- The thumb presses this on top of a hand tool's grip to strip caps off: 40 N, 11 mm down, many times an hour.
- Datum: front face of a flat steel push rod (x = 0), at the height of a fixed stop in the housing (z = 0).
- The button must meet the stop after 11 mm.
- Rod: 8 × 1.5 mm, top at z = 22.5 at rest, with holes for 2.2 × 6.5 mm tapping screws at z = 14.8 and 19.8, put in from behind.
- The button passes an opening in a ledge: 14.2 mm wide at the rod's face, 13.6 mm at its front, 7.1 mm deep, front corners of 3.8 mm radius.
- The ledge's top is at z = 26 and slopes down toward the front.
- Above the ledge the housing's wall lies at x = −0.3.
- Needed: 1,000 a year.

It slides in a plastic opening all day, so I choose acetal for its low friction, injection moulded.

A stem goes through the ledge, and a broad pad takes the thumb. The stem is 13.6 mm wide at the rod and 6.8 mm deep, which leaves about 0.3 mm round it. Its foot stands at z = 11, so it lands on the stop after 11 mm, before the pad reaches the ledge.

The pad is 23.6 mm wide and stands 13 mm out from the rod. Its top slopes down toward the front, to suit a thumb that comes over from that side.

Both are cored out from the back to 1.6 mm walls, 2.2 mm at the pad's front, so the mould needs only a straight pull and the walls don't sink. A 4.6 mm web stays in the stem for the screws. It may leave a sink mark on the stem's front, but only on the stretch that stays below the ledge, where it neither shows nor rubs. Its 1.7 mm pilot holes are 5.6 mm deep, for the 5 mm of screw that passes the rod.

CAD program (FreeCAD, mm):

```python
"""Eject button. The brief's datum (x = 0, z = 0) lies at x = 2.5, z = 196 here."""

import math
import FreeCAD as App
import Part
from FreeCAD import Vector

TAPPING_PILOT = 1.7
ROD_X = 1
ROD_THICK = 1.5
ROD_TOP = 218.5
ROD_TOP_SCREWS = (210.8, 215.8)
BUTTON_BACK, STEM_FRONT, STEM_HALF, STEM_FOOT, STEM_CORNER, BUTTON_WALL = ROD_X + ROD_THICK, 9.3, 6.8, 207, 3.5, 1.6
THUMB_ROWS = [(BUTTON_BACK, 11.8, 252.5, 240.5, 7.4, 235.5), (8.5, 11.4, 248.8, 240.4, 7.1, 235.8),
              (13.3, 10.6, 244.8, 239.8, 6.5, 236.1), (15.5, 8.8, 242.4, 239, 5, 236.5)]
RIB_DRAFT = 0.6


def rounded(points, radii):
    """A closed wire through the points, each corner rounded to its radius (0 keeps it sharp)."""
    corners = []
    for i, (p, r) in enumerate(zip(points, radii)):
        u = (points[i - 1] - p).normalize()
        v = (points[(i + 1) % len(points)] - p).normalize()
        half_angle = u.getAngle(v) / 2
        reach = r / math.tan(half_angle)
        middle = p + (u + v).normalize() * (r / math.sin(half_angle) - r)
        corners.append((p + u * reach, middle, p + v * reach))
    edges = []
    for i, (start, middle, end) in enumerate(corners):
        if radii[i] > 0:
            edges.append(Part.Arc(start, middle, end).toShape())
        edges.append(Part.LineSegment(end, corners[(i + 1) % len(corners)][0]).toShape())
    return Part.Wire(edges)


def port(z, d, xs):
    """A round hole along X."""
    return Part.makeCylinder(d / 2, max(xs) - min(xs), Vector(min(xs), 0, z), Vector(1, 0, 0))


def stem(grow, zs):
    """The eject button's stem, or its hollow."""
    back, front, half = BUTTON_BACK - abs(grow), STEM_FRONT + grow, STEM_HALF + grow
    corner = STEM_CORNER + grow
    outline = rounded([Vector(back, -half, zs[0]), Vector(front, 0.3 - half, zs[0]),
                       Vector(front, half - 0.3, zs[0]), Vector(back, half, zs[0])], [0, corner, corner, 0])
    bar = Part.Face(outline).extrude(Vector(0, 0, zs[1] - zs[0]))

    # the foot rises towards the front
    slope = math.sin(math.radians(RIB_DRAFT))
    x0, x1, y = back - 1, front + 1, -half - 1
    foot = Part.makePolygon([Vector(x0, y, zs[0] - 1), Vector(x1, y, zs[0] - 1),
                             Vector(x1, y, zs[0] + 0.01 + (x1 - back) * slope),
                             Vector(x0, y, zs[0] + 0.01 + (x0 - back) * slope),
                             Vector(x0, y, zs[0] - 1)])
    return bar.cut(Part.Face(foot).extrude(Vector(0, 2 * half + 2, 0)))


def thumb_pad(rows, wall):
    outlines = []
    for x, half, top, rim, under_half, under in rows:
        side = [(under_half - wall / 2, under + wall), (half - wall, rim + wall / 4), (half - wall, top - 1.3 * wall)]
        points = [Vector(x, y, z) for y, z in side] + [Vector(x, -y, z) for y, z in side[::-1]]
        top_radius = min(2.5, 0.4 * (top - rim - 1.55 * wall))
        outlines.append(rounded(points, [1.5, 1.5, top_radius, top_radius, 1.5, 1.5]))
    return Part.makeLoft(outlines, True, False, False, 8)


# open to the handle
hollow = stem(-BUTTON_WALL, (STEM_FOOT + BUTTON_WALL, THUMB_ROWS[0][5] + 4))
hollow = hollow.fuse(thumb_pad(THUMB_ROWS[:3], BUTTON_WALL))
hollow = hollow.cut(Part.makeBox(STEM_FRONT, 4.6, ROD_TOP - STEM_FOOT, Vector(0, -4.6 / 2, STEM_FOOT)))

button = stem(0, (STEM_FOOT, THUMB_ROWS[0][5] + 4))
button = button.fuse(thumb_pad(THUMB_ROWS, 0)).removeSplitter()
button = button.cut(hollow)
for z in ROD_TOP_SCREWS:
    button = button.cut(port(z, TAPPING_PILOT, (0, STEM_FRONT - 1.2)))

result = button.removeSplitter()
Part.show(result)
```
